Background: a gripper turns on a vertical shaft that hangs below a carriage, between the two tubes of a robot's arm. This part holds the shaft's bearings.

Requirements, with z = 0 at the carriage plate's underside:

- Carriage plate: 12 mm thick, bore 90 mm, six M8 screws on a 115 mm circle, the first at 30° from x, which runs along the arm.
- Two taper roller bearings, 45 × 75 × 20, and two seals, 58 × 75 × 8.
- Arm tubes' inner faces 75 mm from the axis, below z = −35. Guide blocks 78 mm from it, above z = −18.
- The shaft's tool flange has a 70 mm step at z = −123.
- A long key must reach six tool screws on a 125 mm circle from above, the first at −3° from x.
- End buffers strike its side at z = −70 with about 5 kN.
- Load in normal work: 1.6 kN hanging and 300 N·m of tilt.
- Dust; 120 a year.

Tilt governs here, so the bearings go as far apart as the height allows. The cups seat against shoulders at z = −20 and −90, with their backs toward each other, which puts the effective supports farther apart than the 70 mm between shoulders.

Everything is concentric, so I turn it from C45. Both seats are bored to 74.97 mm for a press fit, with a 68 mm bore between. The seals sit in the same bores, outside the bearings. A 95 mm body leaves 10 mm of wall round the cups, 13.5 mm where the buffers strike, and 27.5 mm to each tube.

The 146 mm flange clears the guide blocks by 5 mm and takes six M8 threads, 12 mm long. A 10 mm spigot centres it in the carriage. Six 12 mm holes through the flange let the key pass.

The model, in build123d:

```python
"""Wrist housing."""

import math
from collections import namedtuple
from build123d import *

UP = (0, 0, 1)
DOWN = (0, 0, -1)
RIGHT = (1, 0, 0)
CUT, STANDING = Mode.SUBTRACT, (Align.CENTER, Align.CENTER, Align.MIN)
Holes = namedtuple("Holes", "kind size points along depth recess", defaults=[0])
Bearing = namedtuple("Bearing", "bore d w")


def polar(r, angle):
    return r * math.cos(math.radians(angle)), r * math.sin(math.radians(angle))


def circle_of(d, count, start=0.0):
    return [polar(d / 2, start + 360 * k / count) for k in range(count)]


PITCH = {4: 0.7, 5: 0.8, 6: 1, 8: 1.25, 10: 1.5, 12: 1.75, 16: 2}
FINE_PITCH = {12: 1, 17: 1, 20: 1.5, 23: 1, 25: 1.5}
CLEAR = {4: 4.5, 5: 5.5, 6: 6.6, 8: 9, 10: 11, 12: 13.5, 16: 17.5}
COUNTERBORE = {4: 8, 5: 10, 6: 11, 8: 14, 16: 26}
SUNK_HEAD = 2.24  # ISO 10642
SLIP = 0.03
TIGHT = 0.03
LEAD_IN = 0.5
WRIST_BEARING = Bearing(45, 75, 20)
WRIST_TURN = -3
CARRIAGE_BORE = 90
HOUSING_POINTS = circle_of(115, 6, 30)
TOOL_CIRCLE = 125
DRIVER_POINTS = circle_of(TOOL_CIRCLE, 6, WRIST_TURN)
DRIVER_D = 12
HOUSING = [(95, -122, -12), (146, -12, 0), (CARRIAGE_BORE - SLIP, 0, 10)]
HOUSING_BORE = [(WRIST_BEARING.d - TIGHT, -122, -90), (68, -90, -WRIST_BEARING.w), (WRIST_BEARING.d - TIGHT, -WRIST_BEARING.w, 10)]
HOUSING_HOLES = [Holes(kind, d, [(x, y, 0) for x, y in points], DOWN, 12) for kind, d, points in (("tap", 8, HOUSING_POINTS), ("plain", DRIVER_D, DRIVER_POINTS))]


def slab(sketch, z0, z1, mode=Mode.ADD, plane=Plane.XY):
    extrude(plane.offset(z0) * sketch, z1 - z0, dir=plane.z_dir, mode=mode)


def outline(corners):
    """A polygon through corners (x, y) or (x, y, radius)."""
    if sum(a[0] * b[1] - a[1] * b[0] for a, b in zip(corners, [*corners[1:], corners[0]])) < 0:
        corners = corners[::-1]
    with BuildSketch() as sketch:
        Polygon(*[c[:2] for c in corners], align=None)
        for r in sorted({c[2] for c in corners if len(c) > 2}):
            fillet([v for v in sketch.vertices() if any(c[2:] == (r,) and math.dist(c[:2], (v.X, v.Y)) < 1e-6 for c in corners)], r)
    return sketch.sketch


def stadium(length, w, middles=((0, 0),)):
    with BuildSketch() as sketch:
        with Locations(*middles):
            SlotOverall(length, w)
    return sketch.sketch


def spin(section, mode=Mode.ADD):
    """Revolves a section of (diameter, z) about z."""
    revolve(Plane.XZ * outline([(d / 2, z) for d, z in section]), Axis.Z, mode=mode)


def stepped(steps, bore=False):
    """The (diameter, z) line of steps (diameter, from, to), with a lead-in at each end and on each shoulder that faces an end."""
    out, line = -1 if bore else 1, []
    for k, (d, z0, z1) in enumerate(steps):
        eased = d - 2 * out * LEAD_IN
        line += [(eased, z0), (d, z0 + LEAD_IN)] if all(out * (eased - s[0]) > 0.1 for s in steps[:k]) else [(d, z0)]
        line += [(d, z1 - LEAD_IN), (eased, z1)] if all(out * (eased - s[0]) > 0.1 for s in steps[k + 1:]) else [(d, z1)]
    return line


def turn(steps, bore=None):
    spin(stepped(steps) + (stepped(bore, True) if bore else [(0, steps[0][1]), (0, steps[-1][2])])[::-1])


def hole_d(holes):
    return CLEAR[holes.size] if holes.kind in ("clear", "sunk", "bored") else holes.size


def thread_pitch(holes):
    return (FINE_PITCH if holes.kind == "fine" else PITCH)[holes.size]


def tap_drill(holes):
    return round(holes.size - thread_pitch(holes) + 0.01, 1)


def drilled_depth(holes):
    return holes.depth + 3 * thread_pitch(holes)


def drill(*sets):
    for holes in sets:
        with Locations(*[Plane(p, z_dir=holes.along) for p in holes.points]):
            Cylinder(hole_d(holes) / 2, holes.depth, align=STANDING, mode=CUT)
            if holes.kind == "sunk":
                Cone(SUNK_HEAD * holes.size / 2, 0, SUNK_HEAD * holes.size / 2, align=STANDING, mode=CUT)
            if holes.kind == "bored":
                Cylinder(COUNTERBORE[holes.size] / 2, holes.recess, align=STANDING, mode=CUT)
            if holes.kind == "blind":
                Cylinder(tap_drill(holes) / 2, drilled_depth(holes), align=STANDING, mode=CUT)
                with Locations((0, 0, drilled_depth(holes))):
                    Cone(tap_drill(holes) / 2, 0, 0.3 * tap_drill(holes), align=STANDING, mode=CUT)


def seat_floor(seat):
    return Plane((seat.d / 2 - seat.key.shaft_depth, 0, seat.z), x_dir=UP, z_dir=RIGHT)


def keyseat(*seats, mode=CUT):
    """Key seats on the +x side; this housing has none."""
    for seat in seats:
        slab(stadium(seat.key.length, seat.key.w), 0, seat.key.h, mode, seat_floor(seat))


steps = HOUSING
seats = ()
holes = HOUSING_HOLES
bore = HOUSING_BORE

with BuildPart() as part:
    turn(steps, bore)
    keyseat(*seats)
    drill(*holes)

result = part.part
```
